A navigation scanner stands on top of a truck and needs a housing round its body that leaves its window free.

Datum: the scanner's axis and the top of its base plate; x points backward.

- The scanner is 92 mm in diameter. Its window begins 94 mm up and looks all round.
- The base plate has upturned flanges with outer faces 127.5 mm either side. Fixing points lie in them at x = 1 and 69, 15 mm up.
- A camera on a bracket 70 mm wide and 33 mm high sticks out at the front.
- The housing must lift off upward with scanner and camera in place.
- It carries no load but its own weight.

It is the truck's highest cover and is seen from all sides. 120 a year.

The housing is a light shell, folded from one laser-cut blank of 1.5 mm DC01 and powder-coated.

The roof is an eight-sided plate at 94 mm, just under the scanner's window, with a 94 mm hole that leaves 1 mm round the body. Eight sloping faces fold down from it to a height of 47 mm, and seven upright walls fold from those. The eighth wall, at the front, is left out. That opening is 98 mm wide, so the housing lifts off over the camera's bracket.

The side walls lie against the base plate's flanges, where four M3 screws hold them. The walls stop 0.5 mm above the plate, so the shell seats on its screws and not on its edges. The front slope has a slot of 48 x 12 mm.

CAD program (CadQuery, mm):

```python
"""Pedestal, drawn in its place on the truck: the scanner's axis stands at x = -647, y = 0, and the top of its base plate lies at z = 2149."""

import math
import cadquery as cq

CLEAR = {3: 3.4, 4: 4.5, 5: 5.5, 6: 6.6, 8: 9, 10: 11, 12: 13.5, 16: 17.5}

POST_Z = (952, 2090)
BOX_TOP = 2145
BEAM_H = 40
LIDAR_ARM = (90, 16)
PLINTH_Z = POST_Z[1] + BEAM_H + LIDAR_ARM[1]
LIDAR = (-647, 0)
LIDAR_D = 92
PLINTH_T, PEDESTAL_T, PEDESTAL_KNEE, PEDESTAL_TOP = 3, 1.5, 2196, 2243
PEDESTAL_FOOT = [(-718, 49), (-668, 129), (-560, 129), (-520, 65)]  # x, y of one half
PEDESTAL_ROOF = [(-704, 28), (-674, 76), (-566, 76), (-541, 36)]
PEDESTAL_SCREWS = [(x, BOX_TOP + 19) for x in (-646, -578)]  # x, z on both sides


def mirrored(half):
    """A symmetric outline from one half: y changes its sign."""
    return half + [(x, -y) for x, y in half[::-1]]


def polygon(points):
    return cq.Face.makeFromWires(cq.Wire.makePolygon(points, close=True))


def folded(faces, hinges, t, radius, gap=0.2):
    """Plates and bends of a hollow shell, from the corners of its outer faces; the hinges say which make the piece. Other edges are left to weld."""
    own = {name for hinge in hinges for name in hinge}
    faces = {name: [cq.Vector(p) for p in points] for name, points in faces.items()}
    mean = lambda points: sum(points, cq.Vector()) * (1 / len(points))
    middle = mean([mean(points) for points in faces.values()])
    normals = {}
    for name, points in faces.items():
        normal = (points[1] - points[0]).cross(points[2] - points[1]).normalized()
        if normal.dot(mean(points) - middle) < 0:
            points.reverse()
            normal = normal * -1
        normals[name] = normal
    solids, roots = [], {}
    for name, points in (item for item in faces.items() if item[0] in own):
        lines = []
        for a, b in zip(points, points[1:] + points[:1]):
            other = next((o for o, ps in faces.items() if o != name and a in ps and b in ps), None)
            half = math.tan(normals[name].getAngle(normals[other]) / 2) if other is not None else 0
            bent = (name, other) in hinges or (other, name) in hinges
            way = (b - a).normalized()
            inset = (radius + t) * half if bent else t * half + gap * (other in own)
            lines.append((a + normals[name].cross(way) * inset, way, other))
        corners = [
            p + u * ((q - p).cross(v).dot(normals[name]) / u.cross(v).dot(normals[name]))
            for (p, u, _), (q, v, _) in zip(lines[-1:] + lines, lines)
        ]
        for line, a, b in zip(lines, corners, corners[1:] + corners[:1]):
            roots[name, line[2]] = (a, b)
        solids.append(cq.Solid.extrudeLinear(polygon(corners), normals[name] * -t))
    for parent, child in hinges:
        (a, b), (c, d), normal = roots[parent, child], roots[child, parent], normals[parent]
        way = (b - a).normalized()
        a, b = a + way * (max((d - a).dot(way), 0) + t), b + way * (min((c - b).dot(way), 0) - t)  # a relief at each end
        section = polygon([a, b, b - normal * t, a - normal * t])
        pivot = a - normal * (radius + t)
        angle = math.degrees(normal.getAngle(normals[child]))
        solids.append(cq.Solid.revolve(section, angle, pivot, pivot + normal.cross(normals[child])))
    return solids


foot, roof = mirrored(PEDESTAL_FOOT), mirrored(PEDESTAL_ROOF)
faces, hinges = {"roof": [(*p, PEDESTAL_TOP) for p in roof]}, []
for k in range(8):
    (a, b), (c, d) = (foot[k], foot[k - 7]), (roof[k], roof[k - 7])
    faces["slope", k] = [(*a, PEDESTAL_KNEE), (*b, PEDESTAL_KNEE), (*d, PEDESTAL_TOP), (*c, PEDESTAL_TOP)]
    hinges.append(("roof", ("slope", k)))
    if k < 7:  # the front stays open for the camera's bracket
        faces["wall", k] = [(*a, PLINTH_Z + PLINTH_T + 0.5), (*b, PLINTH_Z + PLINTH_T + 0.5), (*b, PEDESTAL_KNEE), (*a, PEDESTAL_KNEE)]
        hinges.append((("slope", k), ("wall", k)))

lidar_hole = cq.Workplane("XY", origin=(*LIDAR, PEDESTAL_TOP)).circle((LIDAR_D + 2) / 2).extrude(-PEDESTAL_T)
screw_holes = (
    cq.Workplane("XZ")
    .pushPoints(PEDESTAL_SCREWS)
    .circle(CLEAR[3] / 2)
    .extrude(PEDESTAL_FOOT[1][1], both=True)
)

front = cq.Vector(roof[0][0] - foot[0][0], 0, PEDESTAL_TOP - PEDESTAL_KNEE)
slope = cq.Plane(
    origin=cq.Vector(foot[0][0], 0, PEDESTAL_KNEE) + front * 0.45,
    xDir=cq.Vector(0, 1, 0),
    normal=front.cross(cq.Vector(0, 1, 0)),
)
window = cq.Workplane(slope).placeSketch(cq.Sketch().rect(48, 12).vertices().fillet(5.5)).extrude(3, both=True)

result = (
    cq.Workplane("XY")
    .newObject(folded(faces, hinges, PEDESTAL_T, PEDESTAL_T))
    .combine()
    .cut(lidar_hole)
    .cut(screw_holes)
    .cut(window)
)
```
